- Holds one 25 mm square shank parallel to the axis of a lathe turret, on the rim of its tool disc. 500 a year.
- Datum: disc front face and the middle of a rim flat, 140 mm from the axis.
- Flat: 116 wide, 60 long. A 50 mm slot opens its first 25 mm; behind that runs a keyway 25 wide, 6 deep.
- M8 threads, 16 deep: 10 and 48 back, 41 either side.
- Coolant at 7 bar rises from M12 threads in the flat 40 back, 25 either side, and must reach the tool.
- Clamping wedge: 65 long, 21 high, 25 wide at its top, with one side sloping 10°. Its two M8 screws stand 40 apart, 11 from the shank.
- Cut: 910 N m about the turret's axis.
- Room: 215 mm from the axis; the housing begins 96 back.
- Chips and coolant all round.

The shank has to lie along the axis, so the holder is a block with a lengthwise slot, milled from 42CrMo4, hardened and ground.

- The slot's floor is 20 mm above the rim flat. The wedge screws' threads need 18 mm of that with their drill points.
- The shank's centre is then 172.5 mm from the axis, and the cut is 910 / 0.1725 = 5.3 kN. A tenon 33 mm long and 5 mm high takes it sideways at 5,300 / (33 x 5) = 32 MPa on average; the cut's twist falls to the screws.
- One slot wall slopes 10° itself, so the wedge needs no gib. Walls at least 25 mm thick below their bevelled top edges stand either side.
- The block is 65 mm long and starts 5 mm ahead of the disc, which backs the wedge over its full length. The slot is open behind, and nothing stops a shank short of the housing, 101 mm from the block's front, which it would strike as the turret indexes. Shanks may go in 100 mm at most, measured from the block's front, so a 150 mm tool stands out by 50 mm. "MAX 100" is drilled into the top beside the shank, in 1 mm dots before hardening, where the setter sees it while tightening the wedge. The mark only warns: the setter must measure the depth before the turret indexes.
- Four M8 heads are sunk to 26.5 mm above the flat, so M8 x 40 screws enter the disc by 13.5 mm. They must be of class 12.9, tightened to 40 N m: with the tip 50 mm ahead of the block, the cut twists the holder about the tenon's front end by 5.3 x 82 = 435 N m. At 30 kN each and a friction of 0.12, four screws 45 mm out hold 4 x 30 x 0.12 x 45 = 650 N m; class 8.8, at 18 kN, would hold only 390 N m.
- Two pairs of 5 mm drillings carry coolant from O-ring seats in the base to M12 nozzle threads in the front.

The part in FreeCAD (millimetres):

```python
"""Facing holder."""

import FreeCAD as App
import Part
from FreeCAD import Vector
from math import radians, tan

PITCH = {4: 0.7, 5: 0.8, 6: 1, 8: 1.25, 10: 1.5, 12: 1}  # M12 is fine, for the nozzles
TAP_DRILL = {4: 3.3, 5: 4.2, 6: 5, 8: 6.8, 10: 8.5, 12: 11}
CLEAR = {4: 4.5, 5: 5.5, 6: 6.6, 8: 9}
COUNTERBORE = {5: (10, 5.5), 6: (11, 6.5), 8: (14, 8.5)}
GLAND_H = 1.6
FLIP = App.Rotation(Vector(1, 0, 0), 180)


def mirrored(half):
    return half + [(-x, *rest) for x, *rest in reversed(half) if x]


def top(points, z=0):
    """Mouths of holes in a face that looks toward +Z."""
    return [App.Placement(Vector(x, y, z), App.Rotation()) for x, y in points]


def under(points, z=0):
    return [App.Placement(Vector(x, y, z), FLIP) for x, y in points]


DISC_T = 60
SHANK = 25
KEYWAY_W = 25
HOLDER_BOLTS = [(x, y) for x in (10, 48) for y in (-41, 41)]
OUTLET_AT = 40
NOZZLE_Y = 25
NOZZLE_Z = 8
NOZZLE_D = 12
NOZZLE_H = 8
NOZZLE_THREAD = NOZZLE_D, NOZZLE_H + 1.5
OUTLETS = [(OUTLET_AT, y) for y in (-NOZZLE_Y, NOZZLE_Y)]
WEDGE_ANGLE = 10
TAPER = tan(radians(WEDGE_ANGLE))
WEDGE_Y = 11
FACING_WEDGE = {"length": 65, "width": 25, "height": 21, "screw_x": 20}
HOLDER_W, TENON_AT, TENON_H, TENON_W = 100, 27, 5, KEYWAY_W - 0.04
FACING_AT, FACING_H, FACING_FLOOR, FACING_SEAT = DISC_T - FACING_WEDGE["length"], 45, 20, 26.5
FACING_MID, FACING_BEVEL = (FACING_AT + DISC_T) / 2, 5  # bevel at the 30 degrees of a stock cutter
FACING_SECTION = mirrored([(HOLDER_W / 2, 0), (HOLDER_W / 2, FACING_H - FACING_BEVEL * tan(radians(30))), (HOLDER_W / 2 - FACING_BEVEL, FACING_H)])
FACING_SLOT = [(-SHANK, FACING_H), (-SHANK, FACING_FLOOR), (FACING_WEDGE["width"] - SHANK * TAPER, FACING_FLOOR), (FACING_WEDGE["width"], FACING_H)]
FACING_WEDGE_HOLES = top([(FACING_MID + x, y) for x, y in mirrored([(FACING_WEDGE["screw_x"], WEDGE_Y)])], FACING_FLOOR), 8, 13
HOLDER_GLANDS = under(OUTLETS), 18, GLAND_H
# How far a shank may go in, as dots on the strip between the slot and the screws; further in, it strikes the housing
MARK = (
    "#   #  ###  #   #    #   ###   ###",
    "## ## #   #  # #    ##  #   # #   #",
    "# # # #####   #      #  #   # #   #",
    "#   # #   #  # #     #  #   # #   #",
    "#   # #   # #   #   ###  ###   ###",
)
MARK_Y, MARK_PITCH = -29.5, 1.5
MARK_DOTS = top([(FACING_MID + (column - 17) * MARK_PITCH, MARK_Y + (2 - row) * MARK_PITCH)
                 for row, line in enumerate(MARK) for column, dot in enumerate(line) if dot == "#"], FACING_H), 1, 0.3


def bar(section, front, back):
    """A section in Y and Z, extruded along X."""
    points = [Vector(front, y, z) for y, z in section]
    return Part.Face(Part.makePolygon(points + points[:1])).extrude(Vector(back - front, 0, 0))


def turned(outside):
    points = [Vector(x, 0, z) for x, z in outside]
    return Part.Face(Part.makePolygon(points + points[:1])).revolve(Vector(0, 0, 0), Vector(0, 0, 1), 360)


def cut_at(part, mouths, tool):
    return part.cut([tool.transformed(place.toMatrix()) for place in mouths])


def bored(part, mouths, d, depth):
    return cut_at(part, mouths, Part.makeCylinder(d / 2, depth, Vector(0, 0, -depth)))


def drilled(part, mouths, d, depth, point=140):
    drill = turned([(0, -depth - d / 2 / tan(radians(point / 2))), (d / 2, -depth), (d / 2, 0), (0, 0)])
    return cut_at(part, mouths, drill)


def tapped(part, mouths, d, depth=None):
    """Threads are two diameters deep unless given, and drilled three pitches deeper."""
    part = drilled(part, mouths, TAP_DRILL[d], (depth or 2 * d) + 3 * PITCH[d])
    return bored(part, mouths, d, depth or 2 * d)


def holder_nozzles(front):
    return [App.Placement(Vector(front, y, NOZZLE_Z), App.Rotation(Vector(0, 1, 0), -90)) for _, y in OUTLETS]


def holder_body(section, front, back):
    tenon = Part.makeBox(back - TENON_AT, TENON_W, TENON_H, Vector(TENON_AT, -TENON_W / 2, -TENON_H))
    part = bar(section, front, back).fuse(tenon).removeSplitter()
    part = tapped(part, holder_nozzles(front), *NOZZLE_THREAD)
    part = drilled(part, holder_nozzles(front), 5, OUTLET_AT - front + 2)
    part = drilled(part, under(OUTLETS), 5, NOZZLE_Z + 1)
    return bored(part, *HOLDER_GLANDS)


part = holder_body(FACING_SECTION, FACING_AT, DISC_T)
part = part.cut(bar(FACING_SLOT, -DISC_T, DISC_T))
part = bored(part, top(HOLDER_BOLTS, FACING_H), CLEAR[8], FACING_H)
part = bored(part, top(HOLDER_BOLTS, FACING_H), COUNTERBORE[8][0], FACING_H - FACING_SEAT)
part = tapped(part, *FACING_WEDGE_HOLES)
part = drilled(part, *MARK_DOTS)

result = part.removeSplitter()
Part.show(result)
```
